- Seats the rear ball bearing of a cam shaft in a steel plate, stops the shaft from moving backward, and keeps weather out of the mechanism.
- Datum: the plate's front face. The plate is 8 mm thick, with a bore of 47.98 mm.
- Bearing: 42 mm outside, 12 mm wide, from 2 mm in front of the datum to 10 mm behind it. It is tight on the shaft, and must slide into this part by hand.
- The 20 mm shaft ends flush with the bearing's rear face and must turn freely.
- In front, a turning clutch begins 3 mm from the datum.
- Behind the plate, a 2 mm sheet leaves a 50 mm hole. Beyond it lies a slot open to rain and dew, with room to 20 mm behind the datum.
- Radial load: up to 2.9 kN. -40 to +40 °C.
- 800 a year.

The bearing is wider than the plate, so the seat has to reach beyond it. A turned cup gives the bearing its full 12 mm: 2,900 N / (42 x 12 mm) = 5.8 MPa, little enough for free-cutting steel.

The body is 48 mm across and pressed into the plate with 0.02 mm of interference. A flange 51 mm wide and 2 mm thick stops it on the front face, and also takes any backward thrust. It stays 1 mm clear of the clutch.

Pressing closes the 3 mm wall slightly, by about 0.015 mm. I therefore make the seat 42.02 mm, which leaves the bearing a push fit.

At the bottom a shoulder 2 mm wide stops the outer ring. Inside it the bore goes 1 mm deeper, at 38 mm, so that shaft and inner ring turn clear of the floor. That floor is 2 mm thick and unbroken, and shuts out the rain without a seal. The cup reaches 13 mm behind the datum and is zinc-plated. Both fits count after plating: 0.008 mm of zinc takes 0.016 mm off the seat and adds as much to the body, so the seat is first bored to 42.036 mm and the body turned to 47.984 mm.

CAD program (FreeCAD, mm):

```python
"""Rear cup. Its floor shuts the weather out. z = 0 is the flange's front face, 2 mm in front of the datum; z points backward."""

import FreeCAD as App
import Part
from FreeCAD import Vector

BEARING_D = 42
BEARING_W = 12
BEARING_LIP = 1
REAR_BEARING_AT, CUP_FLOOR, CUP_WALL, CUP_FLANGE, CUP_SHOULDER = -10, 2, 3, 1.5, 2
CUP_EASE = 0.02  # over the bearing's size; pressed into its plate, a cup closes by 0.015 and leaves the standing ring a push fit


def half_section(points):
    """A face through (radius, z), to revolve about z."""
    corners = [Vector(r, 0, z) for r, z in points]
    return Part.Face(Part.makePolygon(corners + corners[:1]))


seat = BEARING_D
width = BEARING_W
flange = REAR_BEARING_AT + BEARING_W
floor = CUP_FLOOR
lead = 0.5

bore_r = (seat + CUP_EASE) / 2
shoulder_r = seat / 2 - CUP_SHOULDER
wall_r = seat / 2 + CUP_WALL
flange_r = wall_r + CUP_FLANGE
end = width + BEARING_LIP + floor

cup = half_section([
    (bore_r + lead, 0),
    (bore_r, lead),
    (bore_r, width),
    (shoulder_r, width),
    (shoulder_r, width + BEARING_LIP),
    (0, width + BEARING_LIP),
    (0, end),
    (wall_r - lead, end),
    (wall_r, end - lead),
    (wall_r, flange),
    (flange_r, flange),
    (flange_r, lead),
    (flange_r - lead, 0),
]).revolve(Vector(0, 0, 0), Vector(0, 0, 1), 360)

result = cup
Part.show(result)
```
